A satellite's sail is drawn out by eight steel tapes from one spool. This part carries the spool and leads the tapes. u runs out along each diagonal, v across it, z up from the underside.

- Carry a plate at z 24. Four M3 screws at u 51 clamp everything; cables need 8.6 x 6.2 mm at u 42.
- Clear square rails with inner corners at u 58.7.
- Seat an 8 mm bush in the middle. The 30 mm spool turns from z 2.2 up.
- Tapes 19 mm wide, middle at z 13.25, leave at v ±15.
- Clear 18 mm rollers at (23.2, 6). Hold their 3 mm posts at (26, -6.5), and 2.5 mm posts at (18.2, 18.2).
- Fix tape guides from below with 2 mm countersunk screws at (42.5, ±8.5).
- Take an M2 lock screw, 4.5 mm beside the middle of one side, at z 2.2, loaded sideways with 18 N.
- One a year.

Bush, posts and guides must agree in position, so they all sit in one piece, milled from 6061 plate and hard anodised, with the bush's hole and the tops of the walls left bare, so that static charge can pass from the spool to the plate, which is earthed at the four M3 screws.

It is a cross with a 2 mm floor. On each diagonal stands a wall 9 mm wide and 24 mm high, which carries the plate. The walls begin at u 34, because the rollers reach u 32.2. The cable slot leaves 1.4 mm of wall on each side.

Along each tape runs a fence 1.4 mm thick, its inner face at v 15.4. It ends at z 6.5, high enough to keep the tape's lower edge in. The inner corners between the arms have a 10 mm radius and stay 6.5 mm thick, which gives the dividing posts a deep seat.

A lug on one side reaches 32 mm from the middle and gives the lock screw over 5 mm of thread. Further in, the screw lies in a groove 0.9 mm deep, whose flank takes the side load.

The model, in build123d:

```python
"""Boom housing. A cross with a fence along each tape, and four walls that carry the upper plate."""

import math
from build123d import *

HALF = 50
RAIL = 8.5
CORNER_GAP = 0.2
CLEAR = {2: 2.2, 2.5: 2.7, 3: 3.2}                  # close clearance holes
SINK = {2: 4.5, 2.5: 5.6, 3: 6.72}                  # ISO 10642 heads
PCB_T = 1.6
TRAY_H = 156
TRAY_T = 25.4
WALL_T, WALL_END, WALL_START, RELIEF_W = 9, 62.5, 34, 6.2
WALL_SCREW_U, WAY_U = 51, 42                        # long screws and cable ways
WAY_W = 6.2
WAY_L = 8.6
LOWER_H = TRAY_H + TRAY_T
HOUSING_H, HOUSING_T, HOUSING_FLOOR = LOWER_H + PCB_T, 24, 2
FLOOR_H = HOUSING_H + HOUSING_FLOOR
FENCE_IN, FENCE_OUT, FENCE_END, FENCE_T, CROTCH_R, FLOOR_R = 15.4, 16.8, 47.5, 6.5, 10, 3
GUIDE_AT = (42.5, 8.5)
BUSH_D = 8
BUSH_L = 2.2
SPOOL_H = HOUSING_H + BUSH_L
LOCK_X = 4.5
LOCK_SEAT = 32
LOCK_THREAD = 10
LOCK_SLOT, LOCK_PLAY, LOCK_GROOVE = 3, 0.1, (12.5, 23.5)    # the cheek's notch bears on one side of it, and a groove in the floor on the other
ARM_AT = (26, -6.5)
ARM_BORE = 3
STUB_D = 2.5
PARTER_AT = (18.2, 18.2)
DIAGONALS = [Rot(0, 0, 45 + 90 * k) for k in range(4)]


def four(x, y):
    """A point and its three mirror images."""
    return [(x, y), (-x, y), (-x, -y), (x, -y)]


def around(turns, x, y):
    """A point's place after each of the turns about z."""
    return [tuple((turn * Pos(x, y)).position)[:2] for turn in turns]


def near(shapes, points):
    """The vertices that lie at the points."""
    return [v for v in shapes if any(math.dist((v.X, v.Y), p) < 0.01 for p in points)]


WALL_SCREWS = around(DIAGONALS, WALL_SCREW_U, 0)
ARM_POSTS = around(DIAGONALS, *ARM_AT)
PARTERS = around(DIAGONALS, *PARTER_AT)


def cable_slots():
    with BuildSketch() as slots:
        with Locations(*[turn * Pos(WAY_U, 0) for turn in DIAGONALS]):
            SlotOverall(WAY_L, WAY_W)
    return slots.sketch


def rail_notches():
    """Room for the four rails, with a cutter's relief at each inner edge."""
    with BuildSketch() as notches:
        with Locations(*four(HALF, HALF)):
            Rectangle(2 * RAIL + CORNER_GAP, 2 * RAIL + CORNER_GAP)
        with Locations(*[turn * Pos(WALL_END + RELIEF_W / 2, 0) for turn in DIAGONALS]):
            SlotCenterToCenter(10, RELIEF_W)
    return notches.sketch


GUIDE_SCREWS = [p for s in (1, -1) for p in around(DIAGONALS, GUIDE_AT[0], s * GUIDE_AT[1])]
LOCK_OFF, LOCK_GROOVE_H = (LOCK_SLOT - 2) / 2 - LOCK_PLAY, SPOOL_H - 2 / 2 - LOCK_PLAY    # groove and notch lie so far to either side of the lock screw

with BuildPart() as housing:
    with BuildSketch() as cross:
        for turn in (45, -45):
            Rectangle(2 * FENCE_END, 2 * FENCE_OUT, rotation=turn)
            Rectangle(2 * WALL_END, WALL_T, rotation=turn)
        Rectangle(2 * FENCE_OUT, LOCK_SEAT, align=(Align.CENTER, Align.MAX))    # a lug for the lock screw
        fillet([v for v in cross.vertices() if abs(v.Y + LOCK_SEAT) < 0.01 and abs(v.X) < FENCE_OUT], FLOOR_R)
        fillet(near(cross.vertices(), around(DIAGONALS, FENCE_OUT, FENCE_OUT)), CROTCH_R)
        fillet(near(cross.vertices(), [p for s in (1, -1) for p in around(DIAGONALS, FENCE_END, s * WALL_T / 2)]), FLOOR_R)
    extrude(amount=FENCE_T)
    with BuildSketch(Plane.XY.offset(HOUSING_FLOOR)):    # room for spool, rollers and guides
        for turn in (45, -45):
            Rectangle(2 * WALL_END, 2 * FENCE_IN, rotation=turn)
    extrude(amount=FENCE_T, mode=Mode.SUBTRACT)
    with BuildSketch():
        with Locations(*[turn * Pos((WALL_START + WALL_END) / 2, 0) for turn in DIAGONALS]):
            Rectangle(WALL_END - WALL_START, WALL_T)
    extrude(amount=HOUSING_T)
    extrude(rail_notches(), HOUSING_T, mode=Mode.SUBTRACT)
    extrude(cable_slots(), HOUSING_T, mode=Mode.SUBTRACT)
    for diameter, points in ((CLEAR[3], WALL_SCREWS), (STUB_D, PARTERS), (ARM_BORE, ARM_POSTS), (BUSH_D, [(0, 0)])):
        with Locations(*points):
            Hole(diameter / 2)
    with Locations(*[Pos(x, y) * Rot(180, 0, 0) for x, y in GUIDE_SCREWS]):
        CounterSinkHole(CLEAR[2] / 2, SINK[2] / 2, HOUSING_FLOOR, 90)
    with BuildSketch(Plane.XY.offset(HOUSING_FLOOR)):    # the lock screw's groove and thread
        with Locations((LOCK_X - LOCK_OFF, -sum(LOCK_GROOVE) / 2)):
            SlotCenterToCenter(LOCK_GROOVE[1] - LOCK_GROOVE[0], LOCK_SLOT, rotation=90)
    extrude(amount=LOCK_GROOVE_H - FLOOR_H, mode=Mode.SUBTRACT)
    with Locations(Plane.XZ.offset(LOCK_SEAT) * Pos(LOCK_X, SPOOL_H - HOUSING_H)):
        Hole(2 / 2, LOCK_THREAD)

result = housing.part
```
